This is the guide on which a tile cutter's head runs; one per cutter, 2,000 a year.

Ball bearings with hardened outer rings, 22 mm across and 7 mm wide, roll on its top, bottom and both sides. One bearing may press with 1,120 N. The guide hangs between two posts on M10 cross bolts 1,891 mm apart, and must be adjustable sideways on them. The posts' outer faces are 1,925 mm apart. Their slots are 22 mm wide, with a floor 23 mm below the bolts' axis.

Snapping a tile can pull it up with 2,000 N at mid-span. Under 200 N there, it may bend no more than 1.5 mm, or the score becomes hard to control. It will see water and abrasive dust.

Stiffness upward matters most and the slot limits the width, so I take a flat bar on edge: 18 × 45 mm stock, ground to 17.5 × 44.5 mm. Its second moment is 128,500 mm⁴. Over 1,891 mm, 200 N bends it by 1.04 mm. At 2,000 N the moment is 945 N m and the stress about 165 MPa.

C45 can be hardened where the bearings run, while the ends stay soft for tapping. After hardening the bar is straightened, ground on all four faces for the bearings and chrome plated against rust and grit.

It is 1,919 mm long, so each end stays 3 mm inside the posts. The cross holes are tapped M10 right through: turning a bolt shifts the rail sideways until it is centred, and nuts then lock it.

CAD program (OpenSCAD, mm):

```openscad
// Rail.

$fn = 96;

LENGTH = 1925;
RAIL_BAR = [18, 45];
RAIL_EDGE = 1;
GRINDING = 0.5;
RAIL_W = RAIL_BAR[0] - GRINDING;
RAIL_H = RAIL_BAR[1] - GRINDING;
RAIL_END = 3;
RAIL_BOLT_Y = 17;
RAIL_BOLTS = [for (y = [RAIL_BOLT_Y, LENGTH - RAIL_BOLT_Y]) [0, y, 0]];

rail_length = LENGTH - 2 * RAIL_END;

module ground() {
    square([RAIL_W, RAIL_H], center = true);
}

module bolt_holes() {
    for (p = RAIL_BOLTS)
        translate(p)
            rotate([0, 90, 0])
                cylinder(r = 5, h = 2 * RAIL_W, center = true);  // M10: the bolt is turned to centre the rail, then locked to the post's left flange between two nuts; its head stands clear
}

module rail() {
    difference() {
        translate([0, LENGTH / 2, 0])
            rotate([90, 0, 0])
                linear_extrude(height = rail_length, center = true)
                    intersection() {
                        offset(r = RAIL_EDGE)
                            offset(delta = -RAIL_EDGE)
                                square(RAIL_BAR, center = true);
                        ground();
                    }
        bolt_holes();
    }
}

rail();
```
